- Spreader bar of a hanging pot rack, and the piece that makes people think of cooking: it should read as a rolling pin.
- Datum: middle of the bar, x along it.
- Two steel loops sit round it, centred at x = ±220. Each is 18.16 wide and 48.84 in the bore, coating included, and slides on from the end.
- Each loop has a countersunk 4 mm hole at the back, at its mid-width, through a 2.5 mm wall.
- Leaning chains push the loops toward each other with 26 N. The shelf's weight stays in the loops.
- The bar must not turn or shift in them.
- It should not reach beyond the shelf, which ends at x = ±380.
- Steam, grease, damp cloths.
- 3,000 a year.

Many rolling pins are turned from one piece, and so is this: ash, grain along the axis, sanded and oiled against damp. The push of 26 N is small for wood, so the loops decide the sizes.

Each loop must pass the handle and then stop. The handle's bulb and the seat are therefore 48 mm, under the 48.84 bore, and the barrel is 52. After its edge is rounded by 1 mm, the shoulder keeps a flat 1 mm wide; the loop, drawn to one side, covers 0.2 to 1 mm of it, enough for this push. The shoulders stand at x = ±210.84, so the coated loops fill the seats.

Pilot holes of 2.5 x 19 at x = ±220 take 3.5 mm wood screws through the loops. These draw the seats against the back of the bores and take out the play. The handles narrow to 31 behind the bulb, and the whole is 660 long, well inside the shelf.

CAD program (FreeCAD, mm):

```python
"""Rolling pin."""

import FreeCAD as App
import Part
from FreeCAD import Vector

BAR_W = 18
COATS = 0.16
BRACKET_X = 220
PIN_L, BARREL_D, EDGE_R = 660, 52, 1
SEAT_D, ROOT_R = 48, 3
HANDLE_NECK_D = 31
HANDLE = [(258, 19.2), (296, 24), (316, 21.3), (PIN_L / 2, 8)]
PILOT_D, PILOT_DEPTH = 2.5, 19  # for the pin screws
SHOULDER_X = BRACKET_X - BAR_W / 2 - COATS
SEAT_END_X = BRACKET_X + BAR_W / 2


def line(start, end):
    return Part.LineSegment(start, end).toShape()


def tangent_arc(start, direction, end):
    """Arc that leaves start along the unit vector direction, and its direction at end."""
    chord = end - start
    along = Vector(chord).normalize()
    to_middle = direction + along
    middle = start + to_middle * (chord.Length / 2 / to_middle.dot(along))
    end_direction = along * (2 * direction.dot(along)) - direction
    return Part.Arc(start, middle, end).toShape(), end_direction


def handle_outline(start):
    """From the seat's rounded edge down its end face, and along neck and bulb, as x and radius."""
    edge_start = Vector(SEAT_END_X - EDGE_R, SEAT_D / 2, 0)
    edge_end = Vector(SEAT_END_X, SEAT_D / 2 - EDGE_R, 0)
    root_start = Vector(SEAT_END_X, HANDLE_NECK_D / 2 + ROOT_R, 0)
    position = Vector(SEAT_END_X + ROOT_R, HANDLE_NECK_D / 2, 0)
    edge_arc, direction = tangent_arc(edge_start, Vector(1, 0, 0), edge_end)
    root_arc, direction = tangent_arc(root_start, direction, position)
    edges = [line(start, edge_start), edge_arc, line(edge_end, root_start), root_arc]
    for x, radius in HANDLE:
        point = Vector(x, radius, 0)
        arc, direction = tangent_arc(position, direction, point)
        edges.append(arc)
        position = point
    return edges


center = Vector(0, 0, 0)
barrel_top = Vector(0, BARREL_D / 2, 0)
barrel_edge = Vector(SHOULDER_X - EDGE_R, BARREL_D / 2, 0)
shoulder_top = Vector(SHOULDER_X, BARREL_D / 2 - EDGE_R, 0)
shoulder_root = Vector(SHOULDER_X, SEAT_D / 2, 0)
barrel = [
    line(center, barrel_top),
    line(barrel_top, barrel_edge),
    tangent_arc(barrel_edge, Vector(1, 0, 0), shoulder_top)[0],
    line(shoulder_top, shoulder_root),
]

handle_end = Vector(HANDLE[-1][0], HANDLE[-1][1], 0)
end_center = Vector(PIN_L / 2, 0, 0)
outline = barrel + handle_outline(shoulder_root)
outline += [line(handle_end, end_center), line(end_center, center)]
half = Part.Face(Part.Wire(outline)).revolve(center, Vector(1, 0, 0), 360)
pin = half.fuse(half.mirror(center, Vector(1, 0, 0)))

pilots = [
    Part.makeCylinder(
        PILOT_D / 2,
        PILOT_DEPTH + 1,
        Vector(x, SEAT_D / 2 - PILOT_DEPTH, 0),
        Vector(0, 1, 0),
    )
    for x in (-BRACKET_X, BRACKET_X)
]

result = pin.cut(pilots)
Part.show(result)
```
